A squeegee's trailing rubber blade is clamped by two bands with a toggle latch between them, so that cleaners can change it by hand. This is the shorter band. It lies on the blade's outer face, an arc of 829 mm radius.

Measure along the blade from the outermost stud toward the middle. The stud has a 6 mm shoulder and a 9 mm head, which leaves 2 mm over the blade. It stands 32 mm over the floor. The latch's catch is welded on from 28 to 54 mm, centred 2 mm higher than the stud, and pulls toward the middle with up to 400 N. The other band starts at 65 mm. The blade runs on past the stud by more than 40 mm, and its lowest 20 mm must stay free to bend. Dirty water and detergent all day; 300 a year.

The band has to come off without tools, so it hangs on the stud by a keyhole. A 12 mm hole passes the 9 mm head, and a 6.5 mm slot leads outward from it. The latch pulls the band 9 mm toward the middle, which brings the closed end of the slot against the stud; the latch's own force then keeps it hooked.

The material is stainless 304, since the catch must be welded on and a coat would wear off at the slot. At 1.5 mm it fits under the head with 0.5 mm of play. Through the 12 mm hole, 21 × 1.5 mm of steel remains: 400 / 31.5 = 13 MPa on average. On the stud the pressure is 400 / (6 × 1.5) = 44 MPa.

The band is 33 mm high, from 22 to 55 mm over the floor, which leaves the wiping edge free. It is laser-cut, rolled to the arc, and brushed along its edges. On square corners brushing would leave the points, which can cut a cleaner's wet hands and the rubber beneath, so all four are rounded to 5 mm in the laser's outline.

The part in build123d (millimetres):

```python
"""Short band, where it sits on the machine: z = 0 on the floor, y = 0 at the middle of the blade. The outermost stud is at y = -274, and +y runs from it toward the middle."""

import math
from build123d import *

Z = Vector(0, 0, 1)
REAR_ARC = (622, 826)
BAND_HALF = 285
BAND_SPLIT = -215
BLADE_T = 3
BAND_T = 1.5
REAR_BLADE_Z = 64
BAND_SCREW_Z = 42
REAR_STUDS = (-274, -100, 100, 274)
STUD_D = 6
KEYHOLE_D = 12
KEYHOLE_L = 9
REAR_BAND_Z = (22, 55)
BAND_CORNER = 5  # spares wet hands and the rubber beneath


def outline(points, radius=0, inset=0):
    """A face through corners (u, v) or (u, v, radius), counter-clockwise, drawn in by inset."""
    corners, edges = [Vector(p[:2]) for p in points], []
    ends = []
    for k, p in enumerate(points):
        a, b = (corners[k] - corners[k - 1]).normalized(), (corners[(k + 1) % len(points)] - corners[k]).normalized()
        left_a, left_b, bend = Z.cross(a), Z.cross(b), math.atan2(a.cross(b).Z, a.dot(b))
        corner = corners[k] + (left_a + left_b) * (inset / (1 + left_a.dot(left_b)))
        r = p[2] if len(p) > 2 else radius
        r = max(r - math.copysign(1, bend) * inset, 0) if r and abs(bend) > 1e-6 else 0
        back = r * math.tan(abs(bend) / 2)
        ends.append((corner - a * back, corner + b * back))
        if r:
            edges.append(Edge.make_tangent_arc(ends[-1][0], a, ends[-1][1]))
    edges += [Edge.make_line(p[1], q[0]) for p, q in zip(ends, ends[1:] + ends[:1]) if (p[1] - q[0]).length > 1e-6]
    face = Face(Wire(edges))
    return face if face.normal_at().Z > 0 else -face


def oblong(length, width, radius=0, at=(0, 0)):
    return outline([(at[0] + u * length / 2, at[1] + v * width / 2) for u, v in ((-1, -1), (1, -1), (1, 1), (-1, 1))], radius)


def prism(plane, face, low, high):
    return Solid.extrude(plane.offset(low) * face, plane.z_dir * (high - low))


def rod(plane, d, low, high, at=(0, 0)):
    return Solid.make_cylinder(d / 2, high - low, Plane(plane.from_local_coords((*at, low)), plane.x_dir, plane.z_dir))


def ahead(plane, length):
    return Plane(plane.origin + plane.x_dir * length, plane.x_dir, plane.z_dir)


def drill(planes, d, low, high):
    add([rod(Plane(p) if isinstance(p, Location) else p, d, low, high) for p in planes], mode=Mode.SUBTRACT)


def arc_seat(arc, y, z=BAND_SCREW_Z):
    """On the face that a blade lies on; z points outward, through the blade."""
    centre, radius = arc
    outward = Vector(-math.sqrt(radius ** 2 - y ** 2), y, 0) / radius
    normal = outward if arc == REAR_ARC else -outward
    return Plane(Vector(centre, 0, z) + outward * radius, Z.cross(normal), normal)


def arc_strip(arc, layer, y, z):
    """Adds a rolled strip to the piece in hand: layer is from and to, counted outward from the face that the blade lies on."""
    (centre, radius), way = arc, 1 if arc == REAR_ARC else -1
    start, end = (math.degrees(math.asin(v / radius)) for v in y)
    hinge = Axis((centre, 0, 0), -Z)
    revolve((Plane.XZ * oblong(layer[1] - layer[0], z[1] - z[0], 0, (centre - radius - way * sum(layer) / 2, sum(z) / 2))).rotate(hinge, start), hinge, end - start)


STUD_SEATS = [arc_seat(REAR_ARC, y, REAR_BLADE_Z / 2) for y in REAR_STUDS]
y = (-BAND_HALF, BAND_SPLIT - 3)
pull = -1

with BuildPart() as piece:
    arc_strip(REAR_ARC, (BLADE_T, BLADE_T + BAND_T), y, REAR_BAND_Z)
    fillet(piece.edges().sort_by(SortBy.LENGTH)[:4], BAND_CORNER)  # the shortest edges run through the sheet at its corners
    for stud in (p for p in STUD_SEATS if y[0] < p.origin.Y < y[1]):
        slack = 3 if stud in STUD_SEATS[1:-1] else 0
        drill([ahead(stud, pull * KEYHOLE_L)], KEYHOLE_D, 0, 6)
        add(prism(stud, oblong(KEYHOLE_L + STUD_D + slack, STUD_D + 0.5, STUD_D / 2, (pull * (KEYHOLE_L - slack) / 2, 0)), 0, 6), mode=Mode.SUBTRACT)

result = piece.part
```
